The body of a diesel rail pump carries the shaft in a 28 mm bush seat and three 7.5 mm plungers, 120° apart and 25 mm behind its front face; each strokes 8.2 mm to 180 MPa on a 24 mm tappet, with its spring's floor 49 mm from the shaft axis. Over each plunger a 16.2 mm suction plate seats 69.5 mm out under an M18 × 1.5 plug with a 19.7 mm head, and a 5 mm outlet ball sits 65.5 mm out under an M14 × 1.5 closure from the rear, one closure being the common outlet. Three M8 bolts hold the pump to the engine through its front cover, 50 mm from the shaft axis and opposite the plungers, with their heads beside the body. The front takes a cover with a 62 mm spigot and six M6 screws, the rear face, 68 mm back, a feed pump on three M6 screws and two 5 mm dowels, and one side M12 × 1.5 and M14 × 1.5 hose fittings; we make 100,000 a year and drill no deeper than 14 diameters.

With 180 MPa in every cylinder, I let the plungers run in the body itself, which saves three barrels and their joints. That asks for strong steel: 42CrMo4, drop-forged with the parting across the shaft and 5° of draft, machined, hardened to 38 HRC, then ground in the bores and on the sealing floors.

The tappet bores are 24 mm wide but the arms' ends open only to 20 mm, so the bores are cut from the far side, through 26 mm holes that are plugged afterwards.

Two 5.5 mm galleries join the outlets. From one end each would run 133 mm, or 24 diameters; drilled from both ends, each cut is 77 mm, exactly 14. Their four mouths are threaded M8 × 1 for screws that hold sealing balls. The edges where the two galleries cross, in the outlet they share, are a weak spot, and need rounding by 0.5 mm after drilling; the model still has them sharp. The edge where each 2.2 mm outlet hole enters its cylinder is worked harder: the galleries stay near rail pressure, but here every stroke goes from feed pressure to 180 MPa, and the stress at the edge to about four times that, 720 MPa, which leaves this steel little or no margin against fatigue. So that edge is rounded electrochemically by 0.3 mm, and the 8.2 mm chamber over the plunger's guide runs on 0.5 mm past the hole, so that the rounding ends in plain bore; with only 0.2 mm there it would run into the step down to the guide. A pressure-pulse test of finished bodies has still to show that this is enough.

The part in CadQuery (millimetres):

```python
"""Body."""

import math
import cadquery as cq


def polar(angle, r, t=0):
    """The point r out along a direction and t to the left of it."""
    a = math.radians(angle)
    return r * math.cos(a) - t * math.sin(a), r * math.sin(a) + t * math.cos(a)


def along(angle, *corners):
    """Corners (r, t) or (r, t, radius) of an outline, measured along a direction."""
    return [(*polar(angle, r, t), *radius) for r, t, *radius in corners]


def heading(angle):
    return (*polar(angle, 1), 0)


def ahead(at, way, distance):
    return (cq.Vector(at) + cq.Vector(way).normalized() * distance).toTuple()


TOP, RIGHT, LEFT = ARMS = 90, -30, 210
PORT_SIDE = RIGHT + 180
UP, DOWN = (0, 0, 1), (0, 0, -1)
FINE = 1.5
POINT = math.tan(math.radians(31))  # height of a drill's point over its radius
CORD, BIG_CORD, SQUEEZED, GLAND = 1.5, 2, 0.8, {1.5: 2, 2: 2.65}  # O-ring cords; a groove's depth over the cord, and its width
PLUNGER_D = 7.5
CAM_Z = -25
CAM_W = 25.7
END_FLOAT = 0.3
BUSH_SEAT = 28
COLLAR_T = 1.5
SPIGOT_L = -CAM_Z - (CAM_W + END_FLOAT) / 2 - COLLAR_T
CHAMBER_D, CHAMBER_FLOOR = 62, 2 * CAM_Z + SPIGOT_L
BUCKET_D = 24
POCKET_R, GUIDE_R, OUTLET_R, PLATE_R, FEED_R, ARM_R = 49, 63.9, 65.5, 69.5, 72.5, 88.5
CYLINDER_D, CYLINDER_LEAD = 8.2, 8.5  # the pumping chamber over the plunger's guide, and the chamfer at the guide's mouth
PLUG_M = 18
PLUG_HEAD_D = 20
PLUG_BORE_L = 5.6
PLUG_TAP_L = 14.5
ACCESS_D = 26
CORE_PLUG_R = 35
OUTLET_HOLE = 2.2
OUTLET_ROUNDING = 0.3  # of the edge where the outlet hole enters its cylinder; it ends short of the step at GUIDE_R
OUTLET_BORE = 6.2
OUTLET_APEX = -38
CLOSURE_SEAT = -56
CLOSURE_M = 14
CLOSURE_TAP_L = 9.7
GALLERY_Z = -47.8
GALLERY_D = 5.5
GALLERY_ENTRY = 20
GRUB_M = 8
GRUB_PITCH = 1
GRUB_HOLE_L = 11.5
GALLERIES = [(TOP, -60), (RIGHT, 120), (LEFT, 0), (RIGHT, 180)]  # arm and direction; each gallery is drilled from both ends
SCREWS = [*along(TOP, (67, 14.5), (64, -16)), *along(RIGHT, (60, 14.5), (64.5, -14.5)), *along(LEFT, (60, -14.5), (64.5, 14.5))]
SCREW_M = 6
PASSAGE_D = 4
METER_AT = (-74.5, 8.5)
METER_WAY = -17
FEED_AT = ahead((*METER_AT, 0), heading(METER_WAY), 32)[:2]
SPILL_AT = polar(60, 49.5)
BLEED_AT = (0, SPILL_AT[1])  # where the top feed meets the restrictor
CROSSINGS = [*[polar(arm, FEED_R) for arm in ARMS], FEED_AT, SPILL_AT, BLEED_AT]
CROSSING_RING = 4.5
FACE_RING = 73
WASHER_SEAT = 4.5
WASHER_SINK = 0.7
PARTING_Z, ARM_Z, LUG_Z, NOSE_Z, REAR_Z, FORGE_STOCK, FORGE_DRAFT, SIDE_R, PORT_R = -30, -40, -52, -56, -68, 1.2, 5, 45, 62.5
WAIST_R = 42.6  # each side is hollowed for the head of a mounting bolt
BODY = [*along(RIGHT, (44, -26.6, 8), (76, -22, 10), (92.5, -15.5, 5), (92.5, 14, 5), (78, 17.5, 8), (56, 29, 10), (44, 26.6, 8)),
        *along(30, (WAIST_R, 0, 20), (SIDE_R, 14, 4), (59.5, 16, 4), (59.5, 30, 10), (57.3, 36, 10)),
        *along(TOP, (92.5, -13, 5), (92.5, 13, 5), (78.5, 21.5, 5)),
        *along(PORT_SIDE, (66.5, -52, 8), (66.5, -18, 4), (SIDE_R, -14, 4), (WAIST_R, 0, 20)),
        *along(LEFT, (44, -27.5, 8), (58, -26.5, 10), (78, -18, 8), (92.5, -14.5, 5), (92.5, 15.5, 5), (76, 22, 10), (44, 26.6, 8)), (0, -WAIST_R, 20)]
REAR = [*along(RIGHT, (46, -24.2, 8), (81, -13, 9), (81, 12.5, 9), (56, 19, 10), (46, 22.7, 8)),
        *along(TOP, (46, -22.7, 8), (74, -14, 8), (88.2, 3, 4), (79.5, 20, 5)),
        *along(PORT_SIDE, (66, -48, 8), (66, -18.5, 4), (SIDE_R - 1, -15, 4), (WAIST_R - 1, 0, 20)),
        *along(LEFT, (46, -24.2, 8), (79, -17.5, 5), (90, 0.5, 5), (74, 15, 8), (46, 24.2, 8)), (0, -WAIST_R, 20)]
LUG = along(30, (30, 15, 5), (58.8, 17, 5), (58.8, 30, 5), (30, 37, 5))
NOSE = along(RIGHT, (65, -15, 3), (80.9, -16.5, 3), (86.6, -6.5, 3), (86.6, 6.5, 3), (80.9, 16.5, 3), (65, 13, 3))  # holds two gallery screws


class Port:
    def __init__(self, t, z, thread, bore):
        self.t, self.z, self.thread, self.bore = t, z, thread, bore


RETURN, INLET = Port(-37, -19, 12, 6), Port(-31, -49, 14, 8)  # M12 x 1.5 and M14 x 1.5
PORT_SPOT_D = 24
PORT_TAP_L = 13
RESTRICTOR_M = 3
RESTRICTOR_L = 5
SUCTION_THROTTLE_D = 3  # limits the supply pump at speed
DRAIN_D, DRAIN_R = 3, 20.5  # drain of the room behind the rear bush
RETURN_D, RETURN_FROM, RETURN_TO = 8, (*polar(120, CHAMBER_D / 2), -13), (*polar(PORT_SIDE, 43.5, RETURN.t), -22)  # cam chamber to return port
MODULE = 1.5
TEETH = 15
GEAR_GAP = MODULE * TEETH
MESH = (GEAR_GAP / 2, 0)
SUCTION_AT = (MESH[0], 30)
PRESSURE_AT = (26, -19.5)
SUPPLY_AT = (3.5, 0.5)
SUPPLY_PLATE_T = 4.5
SUPPLY_SCREWS = [ahead((*SUPPLY_AT, 0), heading(PORT_SIDE - arm), 45)[:2] for arm in ARMS]
DOWEL_D, DOWEL_L, DOWEL_IN, DOWELS = 5, 18, 6.5, [(0, 19.5), (0, -19.5)]  # centre the housing on the shaft
REAR_RING = 46
PORT_RING = 8


def on_body(point):
    """Where a point of the supply pump lies on the body's rear face."""
    return (*polar(PORT_SIDE, point[0], -point[1]), REAR_Z)


class Drilling:
    def __init__(self, at, way, d, depth, tap=0, tap_depth=0, sink=0, flat=False):
        self.at, self.way, self.d, self.depth = at, way, d, depth
        self.tap, self.tap_depth, self.sink, self.flat = tap, tap_depth, sink, flat


def gallery(arm, angle):
    """A drilling through an outlet and halfway to the next, with a thread for the screw that holds its ball."""
    way = heading(angle)
    at = ahead((*polar(arm, OUTLET_R), GALLERY_Z), way, -GALLERY_ENTRY)
    return [Drilling(at, way, GRUB_M - GRUB_PITCH, GRUB_HOLE_L, GRUB_M, GRUB_HOLE_L - 1.5 * GRUB_PITCH),
            Drilling(at, way, GALLERY_D, math.ceil(GALLERY_ENTRY + OUTLET_R * math.sqrt(3) / 2))]


BLEED = Drilling((*BLEED_AT, -SQUEEZED * CORD), (0, *polar(-70, 1)), 2.5, 13.5, RESTRICTOR_M, RESTRICTOR_L + 1.6)
FEED_WAY = cq.Vector(*FEED_AT, -8) - cq.Vector(on_body(PRESSURE_AT))
RETURN_WAY = cq.Vector(RETURN_TO) - cq.Vector(RETURN_FROM)  # drilled through the chamber's mouth; it keeps the buckets' pulses off the shaft seal
RETURN_HOLE = Drilling(ahead(RETURN_FROM, RETURN_WAY, -RETURN_D / 2), RETURN_WAY.toTuple(), RETURN_D, RETURN_WAY.Length + RETURN_D / 2)
BODY_DRILLINGS = [*[h for g in GALLERIES for h in gallery(*g)], Drilling(on_body(PRESSURE_AT), FEED_WAY.toTuple(), 5, FEED_WAY.Length),
                  Drilling((*SPILL_AT, -1.5), (*polar(60, -0.5), -0.87), 3.5, 39), BLEED, RETURN_HOLE]


def turned(profile):
    """Revolves a half section (radius, z) about z."""
    return cq.Workplane("XZ").polyline(profile).close().revolve(360, (0, 0, 0), (0, 1, 0))


def outline(corners, z, inset=0):
    """A wire round counter-clockwise corners (x, y, radius), set in by a distance."""
    arcs = []
    for before, (x, y, radius), after in zip(corners[-1:] + corners[:-1], corners, corners[1:] + corners[:1]):
        a = math.atan2(y - before[1], x - before[0])
        turn = math.remainder(math.atan2(after[1] - y, after[0] - x) - a, 2 * math.pi)
        r = math.copysign(radius, turn)  # negative in a hollow corner
        reach = r / math.cos(turn / 2)
        cx, cy = x - reach * math.sin(a + turn / 2), y + reach * math.cos(a + turn / 2)
        arcs.append([(cx + (r - inset) * math.sin(b), cy - (r - inset) * math.cos(b)) for b in (a, a + turn / 2, a + turn)])
    path = cq.Workplane("XY", origin=(0, 0, z)).moveTo(*arcs[-1][2])
    for start, middle, end in arcs:
        path = path.lineTo(*start).threePointArc(middle, end)
    return path.close().val()


def drafted(corners, z, height, angle, edge):
    """An outline raised along z with draft, its far edge rounded."""
    inset = abs(height) * math.tan(math.radians(angle))
    block = cq.Solid.makeLoft([outline(corners, z), outline(corners, z + height, inset)], True)
    return cq.Workplane(obj=block).faces(">Z" if height > 0 else "<Z").edges().fillet(edge)


def drill(body, *holes):
    """Drills each hole to the depth of its full diameter; threads are plain at the major diameter."""
    tools = []
    for h in holes:
        r, mouth = h.d / 2, (h.tap or h.d) / 2
        profile = [(h.sink / 2 + 1, -1), (mouth, h.sink / 2 - mouth)] if h.sink else [(mouth, -1)]
        profile += [(mouth, h.tap_depth), (r, h.tap_depth)] * bool(h.tap)
        profile += [(r, h.depth), (0, h.depth + (0 if h.flat else r * POINT)), (0, -1)]
        tools.append(turned(profile).val().moved(cq.Plane(h.at, normal=h.way).location))
    return body.newObject([body.val().cut(*tools).clean()])


def face_groove(bore, cord):
    """Outer and inner diameter of the groove for an O-ring in a face."""
    return bore + 2 * cord + 0.2, bore + 2 * cord + 0.2 - 2 * GLAND[cord]


def body_forging():
    return (
        drafted(BODY, PARTING_Z, FORGE_STOCK - PARTING_Z, FORGE_DRAFT, 2.5)
        .union(drafted(BODY, PARTING_Z, ARM_Z - PARTING_Z, FORGE_DRAFT, 3))
        .union(drafted(LUG, PARTING_Z, LUG_Z - PARTING_Z, FORGE_DRAFT, 2.5))
        .union(drafted(NOSE, PARTING_Z, NOSE_Z - PARTING_Z, FORGE_DRAFT, 2))
        .union(drafted(REAR, PARTING_Z, REAR_Z - FORGE_STOCK - PARTING_Z, FORGE_DRAFT, 1.5))
    )


CHAMBER = [(CHAMBER_D / 2 + 0.5, 0), (CHAMBER_D / 2, -1.5), (CHAMBER_D / 2, CHAMBER_FLOOR), (BUSH_SEAT / 2 + 0.5, CHAMBER_FLOOR),
           (BUSH_SEAT / 2, CHAMBER_FLOOR - 0.5), (BUSH_SEAT / 2, REAR_Z)]
PORT_ENDS = {RETURN: 31.5, INLET: SUCTION_AT[0] + 1.3}  # the return runs on to vent the top spring pocket, the inlet ends over the suction port


def port_mouth(port):
    return (*polar(PORT_SIDE, PORT_R, port.t), port.z)


def port_holes(port):
    mouth, way = port_mouth(port), heading(RIGHT)
    return [Drilling(ahead(mouth, way, -4), way, PORT_SPOT_D, 4 - WASHER_SINK, flat=True), Drilling(ahead(mouth, way, -4), way, port.thread + WASHER_SEAT, 4, flat=True),
            Drilling(mouth, way, port.thread - FINE, PORT_TAP_L + 2.5, port.thread, PORT_TAP_L), Drilling(mouth, way, port.bore, PORT_R - PORT_ENDS[port])]


def cylinder_holes(arm):  # the plunger runs in the body itself
    end, way = (*polar(arm, ARM_R), CAM_Z), heading(arm + 180)
    return [Drilling(end, way, PLUG_HEAD_D, PLUG_BORE_L, sink=PLUG_HEAD_D + 0.8, flat=True), Drilling(end, way, PLUG_M - FINE, ARM_R - PLATE_R, PLUG_M, PLUG_TAP_L, flat=True),
            Drilling(end, way, CYLINDER_D, ARM_R - GUIDE_R), Drilling(end, way, PLUNGER_D, ARM_R - POCKET_R + 1)]


def bucket_holes(arm):  # cut through a plugged hole opposite; the spring's pocket has a plain floor, with no guide nose in it
    at, way, reach = (*polar(arm + 180, SIDE_R + 1), CAM_Z), heading(arm), SIDE_R + 1 + POCKET_R
    return [Drilling(at, way, ACCESS_D, SIDE_R + 1 - CORE_PLUG_R, flat=True), Drilling(at, way, BUCKET_D, reach, flat=True), Drilling(at, way, CYLINDER_LEAD, reach)]


def outlet_holes(arm):
    at = (*polar(arm, OUTLET_R), REAR_Z)
    return [Drilling(at, UP, CLOSURE_M - FINE, CLOSURE_SEAT - REAR_Z, CLOSURE_M, CLOSURE_TAP_L, flat=True),
            Drilling(at, UP, OUTLET_BORE, OUTLET_APEX - OUTLET_BORE / 2 * POINT - REAR_Z), Drilling(at, UP, OUTLET_HOLE, CAM_Z - 3 - REAR_Z)]


FRONT_THREADS = [Drilling((*at, 0), DOWN, SCREW_M - 1, 18, SCREW_M, 15.5) for at in SCREWS]
CROSSING_SEATS = [Drilling((*at, 0), DOWN, CROSSING_RING + 2 * CORD, SQUEEZED * CORD, flat=True) for at in CROSSINGS]
FEED_HOLES = [Drilling((*at, 0), DOWN, PASSAGE_D, depth) for at, depth in zip(CROSSINGS, (17.5, 17.5, 17.5, 9, 2))]
REAR_THREADS = [Drilling(on_body(at), UP, SCREW_M - 1, 13, SCREW_M, 10.5) for at in SUPPLY_SCREWS]
PORT_SEATS = [Drilling(on_body(at), UP, PORT_RING + 2 * CORD, SQUEEZED * CORD, flat=True) for at in (SUCTION_AT, PRESSURE_AT)]
DOWEL_HOLES = [Drilling(on_body(at), UP, DOWEL_D + 0.1, DOWEL_L - DOWEL_IN - SUPPLY_PLATE_T + 1) for at in DOWELS]
REAR_SEAT = Drilling((0, 0, REAR_Z), UP, REAR_RING + 2 * BIG_CORD, SQUEEZED * BIG_CORD, flat=True)
SUCTION_HOLE = Drilling(on_body(SUCTION_AT), UP, SUCTION_THROTTLE_D, INLET.z - REAR_Z)
REAR_DRAIN = Drilling((0, -DRAIN_R, REAR_Z), UP, DRAIN_D, CHAMBER_FLOOR - REAR_Z)


def make_body():
    body = body_forging().cut(turned([(0, 2), (100, 2), (100, 0), *CHAMBER, (100, REAR_Z), (100, REAR_Z - 2), (0, REAR_Z - 2)]))
    for arm in ARMS:
        body = body.cut(cq.Workplane("XY").box(10, 50, -3 * REAR_Z).translate((ARM_R + 5, 0, 0)).rotate((0, 0, 0), (0, 0, 1), arm))
    for arm in ARMS:
        body = drill(body, *cylinder_holes(arm), *bucket_holes(arm))
        body = drill(body, *outlet_holes(arm))
        body = body.edges(cq.NearestToPointSelector((*polar(arm, OUTLET_R), CAM_Z - CYLINDER_D / 2))).fillet(OUTLET_ROUNDING)
    for port in PORT_ENDS:
        body = drill(body, *port_holes(port))
    outer, inner = face_groove(FACE_RING, CORD)
    body = body.cut(cq.Workplane("XY", origin=(0, 0, -SQUEEZED * CORD)).circle(outer / 2).circle(inner / 2).extrude(SQUEEZED * CORD + 1))
    body = drill(body, *FRONT_THREADS, *CROSSING_SEATS, *FEED_HOLES, *REAR_THREADS, *PORT_SEATS, *DOWEL_HOLES, REAR_SEAT, SUCTION_HOLE, REAR_DRAIN)
    for hole in BODY_DRILLINGS:
        body = drill(body, hole)
    return body


result = make_body()
```
